The front frame closes the gap between an oven's cavity and its casing, and the door shuts against it. Heights are from the niche's floor, widths from the centre, depths from the frame's front face.

- Cavity mouth: 460 x 360 mm, centred at height 258, welded on from behind.
- Casing sides: inner faces at ±274.4; screws enter 11 mm back at heights 82 and 442. The base lies at height 3 and starts 21 mm back; the control deck lies at 474.
- Door seal: four hooks for 3 mm holes at ±238, heights 95 and 421.
- Door buffers: 4 mm necks at ±262, height 464.
- Hinge receivers behind the frame: 3.5 mm screws at ±240.5, heights 20 and 56. Arm and catch pass through from 255 to 263 out, heights 11 to 66.
- Load: when the open door is loaded, each arm pulls its receiver forward with about 1 kN at height 50 and pushes it back as hard at height 13.
- Oven heat up to 250 °C, grease, wiping.
- 100,000 a year.

The face must stay flat for the seal, resist heat and grease, and take the hinges' push. I use 1 mm enamelling-grade DC01, blanked, drawn, trimmed and pierced, then enamelled in black after it is welded to the cavity.

Drawing gives a 20 mm deep rim all round with closed corners. The rim stiffens the face and gives the side screws something to bite into, through 2.6 mm pilot holes. The corners are 10 mm in plan and the front edge is 3.5 mm outside, so the sheet can flow and the enamel has no sharp edge to leave.

The mouth has 12 mm corners. The hinge slots are 11 x 57 mm, which clears arm and catch by over 1 mm at the sides and above, and by over 0.5 mm below; the arm bears on the receiver, not on this enamel. The receiver screws get 4 mm clearance holes.

The part in CadQuery (millimetres):

```python
"""Front frame."""

import cadquery as cq

BOTTOM = 3
STOUT = 1
COVER = 0.6
SIDE = 275
CASE_BOTTOM = 3
FLANGE = 20
INNER = SIDE - COVER
DECK = 474
STRIP_Z = 312
STRIP_HOLES = (130, 190, 230)
CLEAR, PILOT = 4, 2.6  # holes for 3.5 tapping screws
CAV_W = 460
CAV_H = 360
CAV_R = 12
CAV_Z = 258
DRAW_R = 2.5
MOUTH = (CAV_W, CAV_H)
GASKET_W = CAV_W + 16
GASKET_H = CAV_H + 16
HOOK_HOLE = 3
GASKET_HOOKS = [(x * GASKET_W / 2, CAV_Z + z * (GASKET_H / 2 - 25)) for x in (-1, 1) for z in (-1, 1)]
HINGE_X = 258.5
PIVOT_Z = BOTTOM + 7.5
BUFFERS = [(s * 262, DECK - 10) for s in (-1, 1)]  # the door's uprights land on them, in the stiff corners of the front frame
BUFFER_HOLE = 4
ARM_T = 3
NECK_UP = 41
NECK_H = 10
HOOK_DEPTH = 4.5
FLIP_T = 2
SLOT_W, SLOT_H, SLOT_X = 9, NECK_H + HOOK_DEPTH + 0.5, HINGE_X + (ARM_T - FLIP_T) / 2
SIDES = (-1, 1)
STRIP_SCREWS = [(11, STRIP_Z + z) for z in (-STRIP_HOLES[2], *STRIP_HOLES)]
RECEIVER_SCREWS = [(s * (HINGE_X - 18), z) for s in SIDES for z in (20, 56)]
ARM_SLOT = (SLOT_W + 2, NECK_UP + SLOT_H + 1)
ARM_SLOTS = [(s * SLOT_X, PIVOT_Z + ARM_SLOT[1] / 2) for s in SIDES]


def upright_plane(y, z=0):
    """A sketch plane as seen from the front."""
    return cq.Workplane("XZ", origin=(0, y, z))


def holes(points, d, plane="XZ", reach=6):
    return cq.Workplane(plane).pushPoints(points).circle(d / 2).extrude(reach, both=True)


def frame_form(inset):
    return (
        upright_plane(inset, (DECK + CASE_BOTTOM) / 2)
        .rect(2 * (INNER - inset), DECK - CASE_BOTTOM - 2 * inset)
        .extrude(inset - FLANGE)
        .edges("|Y")
        .fillet(10 - inset)
        .faces("<Y")
        .edges()
        .fillet(DRAW_R + STOUT - inset)
    )


mouth = upright_plane(0, CAV_Z).rect(*MOUTH).extrude(-STOUT).edges("|Y").fillet(CAV_R)
arm_slots = upright_plane(0).pushPoints(ARM_SLOTS).rect(*ARM_SLOT).extrude(3, both=True)

frame = (
    frame_form(0)
    .cut(frame_form(STOUT))
    .cut(mouth)
    .cut(arm_slots)
    .cut(holes(RECEIVER_SCREWS, CLEAR))
    .cut(holes(GASKET_HOOKS, HOOK_HOLE))
    .cut(holes(BUFFERS, BUFFER_HOLE))
    .cut(holes([p for p in STRIP_SCREWS if p[1] < DECK], PILOT, "YZ", SIDE + STOUT))
)

result = frame
```
